A toy puppy wears a collar with a hollow ball in front, to which a toddler's leash is clipped. The collar goes round the neck between head and body. Positions are from the collar's axis, which is square to the body's flat seat under the collar, and from that seat. The neck's axis crosses the collar's 10 mm above the seat.

- Neck: 52.4 mm across. From the collar's axis it leans 15° to the rear as it rises, so at the seat it reaches 29.8 mm ahead. The head's jowls overhang the collar in front and at the sides.
- Body: two shells, 2.5 mm thick, with three notches open to the seat. One is at the rear, 5.4 mm wide, between radii of 29.9 and 32 mm. The other two are 19 to 23 mm ahead of the axis; they end 24 mm to each side and at a radius of 31.4 mm.
- Ball: 19 mm across, centred 43 mm ahead and 1.5 mm up. Its front half is a separate piece with a round spigot of 15.2 mm, fixed for good.
- Leash: 70 N on the ball, ahead, sideways, up or down.
- 100,000 a year, in the puppy's accent colour.

A level pull on the leash has to reach the body, not the neck. So the collar is a ring of 69 mm with three keys under it that stand in the body's notches. The two front keys sit on each side of the ball, reach 2.8 mm down through the shell and take the pull ahead. They also centre the ring.

The ring carries the ball in bending and in twist, so it is 4.5 mm thick all round, grown outward since the neck is close inside. Its top edge is cut to a curve that follows the jowls.

The rear half of the ball is moulded on, 1.8 mm thick, and the front half is welded to it. A web 8 mm wide and 7 mm high ties it to the ring: 70 N x 8.5 mm / 65 mm³ = 9 MPa for a pull up or down at the ball's centre, and about 19 MPa at its front, where the leash is clipped. A web 5 mm high would bear about 38 MPa there, close to the yield of ABS. The same pull at the front twists the ring on both sides of the web, a section of about 8.6 x 4.4 mm: 70 N x 20.3 mm / 2 / 41 mm³ = 17 MPa in shear, where ABS yields at about 25 MPa. A ring 2.4 mm thick would bear 58 MPa. The keys stand loose in their notches and do not stop this twist: just behind them at least 84% of it is left. That is 11 MPa in the ring, there about 11 x 4.4 mm, but would be 49 MPa in one 2 mm thick.

A pull sideways at the ball's front bends the ring beside the web: 70 N x 20.3 mm / 2 / 27.7 mm³ = 26 MPa at most. A pull ahead bends it too, as a ring held at the front keys: 0.17 x 70 N x 32.3 mm / 27.7 mm³ = 14 MPa beside the web. Both are under the yield; in a ring 2.4 mm thick they would be 99 and 48 MPa, over it.

So by these sums web and ring hold the leash, whichever way it is pulled. They still need a pull test.

Material is pink ABS, injection moulded. The mould parts through the middle of the ball, and a slide forms its hollow. The ring is thick for ABS and cools slowly, so its gate must be wide enough to pack it against sinks.

The model, in build123d:

```python
"""Collar, with the rear half of the ball. The origin is on the collar's axis, 10 mm above the body's seat; x points to the tail, z up and square to the seat."""

import math
from build123d import *

WALL = 2.5  # body and head shells
DRAFT = 0.7  # degrees, wherever no other is given
GAP = 0.3  # how far the front keys reach past the shell
COLLAR_D, COLLAR_BORE, COLLAR_H = 69, 60, 10  # 4.5 thick, to bear the leash's pull
COLLAR_EDGE = [(-36.5, -3.3), (-26, 1.35, 8), (-14, 1, 20), (15, -3.9, 30), (36.5, -4)]  # its top, as (x, z, corner radius), follows the jowls
FRONT_KEY_X, FRONT_KEY_Y, FRONT_KEY_R, FRONT_KEY_Z = (-23, -19), (19.2, 23.8), (29.3, 31.2), -COLLAR_H - WALL - GAP  # a key on each side of the ball takes its pull into the body
BALL_D = 19
BALL_X = -43
BALL_Z = -8.5
CUT = Mode.SUBTRACT
TOP, SIDE, END = Plane.XY, Plane.XZ, Plane.YZ  # sketch planes; depth runs along +z, -y and +x


def rect(u0, u1, v0, v1, r=0):
    return [(u0, v0, r), (u1, v0, r), (u1, v1, r), (u0, v1, r)]


def slope(depth, degrees=DRAFT):
    return abs(depth) * math.tan(math.radians(degrees))


def corners(points):
    """Each corner of (u, v, radius) points, with the ways to its two neighbours."""
    spots = [Vector(*p[:2]) for p in points]
    for k, (spot, p) in enumerate(zip(spots, points)):
        yield spot, (spots[k - 1] - spot).normalized(), (spots[(k + 1) % len(spots)] - spot).normalized(), p[2] if len(p) > 2 else 0


def grown(points, by):
    """The outline moved outward."""
    turn = math.copysign(1, sum(a[0] * b[1] - a[1] * b[0] for a, b in zip(points, [*points[1:], points[0]])))
    out = []
    for spot, back, on, r in corners(points):
        n0, n1 = Vector(-back.Y, back.X) * turn, Vector(on.Y, -on.X) * turn
        moved = spot + (n0 + n1) * (by / (1 + n0.dot(n1)))
        out.append((moved.X, moved.Y, r and max(r + math.copysign(1, turn * on.cross(back).Z) * by, 0.2)))
    return out


def outline(points, smooth=False):
    """A closed wire: a spline through the points, or lines with rounded corners."""
    if smooth:
        return Wire([Edge.make_spline([Vector(*p[:2]) for p in points], periodic=True, parameters=list(range(len(points) + 1)))])
    bends = []
    for spot, back, on, r in corners(points):
        half = math.radians(back.get_angle(on)) / 2
        leg = r / math.tan(half)
        bends.append((spot + back * leg, r and spot + (back + on).normalized() * (r / math.sin(half) - r), spot + on * leg))
    edges = []
    for (start, crest, end), following in zip(bends, [*bends[1:], bends[0]]):
        edges += [Edge.make_three_point_arc(start, crest, end)] if crest else []
        edges.append(Edge.make_line(end, following[0]))
    return Wire(edges)


def prism(plane, points, w0, w1, draft=DRAFT, smooth=False):
    """The outline at depth w0, drawn to w1 and narrowing by the draft."""
    if not draft:
        return Solid.extrude(Face(plane.offset(w0) * outline(points, smooth)), plane.z_dir * (w1 - w0))
    return Solid.make_loft([plane.offset(w0) * outline(points, smooth), plane.offset(w1) * outline(grown(points, -slope(w1 - w0, draft)), smooth)], ruled=True)


def turned(points):
    """A half section of (radius, z, corner radius) points, revolved about z."""
    return Solid.revolve(Face(SIDE * outline(points)), 360, Axis.Z)


def flipped(shape):
    """The same on the puppy's other side."""
    return shape.mirror(SIDE)


r, bore, ball = COLLAR_D / 2, COLLAR_BORE / 2, Pos(BALL_X, 0, BALL_Z)
foot, (key_in, key_out), lean = (bore + slope(COLLAR_H + BALL_Z), -COLLAR_H), FRONT_KEY_R, slope(BALL_Z - FRONT_KEY_Z)
key = turned([(key_in + lean, FRONT_KEY_Z), (key_out - lean, FRONT_KEY_Z), (key_out, BALL_Z), (key_in, BALL_Z)]) & prism(TOP, rect(*FRONT_KEY_X, *FRONT_KEY_Y), BALL_Z, FRONT_KEY_Z)
with BuildPart() as collar:
    add(turned([foot, (r, -COLLAR_H, 0.5), (r, BALL_Z), (r - 0.15, 3), (bore + 0.2, 3), (bore, BALL_Z)]))
    add(prism(SIDE, [*COLLAR_EDGE, (r + 2, 5), (-r - 2, 5)], -r - 1, r + 1, 0), mode=CUT)
    add([key, flipped(key)])  # front keys; they also centre it on the neck
    add(prism(TOP, rect(bore + 0.05, bore + 1.7, -2.5, 2.5), -COLLAR_H + 0.5, -COLLAR_H - 1.8, 0))  # rear key
    add(prism(TOP, rect(BALL_X + 6, -bore - 0.8, -4, 4), -COLLAR_H + 0.01, -3, 2))  # web, 7 high, that ties the ball to the ring
    add(ball * Solid.make_sphere(BALL_D / 2, END, 0, 90))
    add(ball * Solid.make_sphere(BALL_D / 2 - 1.8, END, 0, 90), mode=CUT)

result = collar.part
```
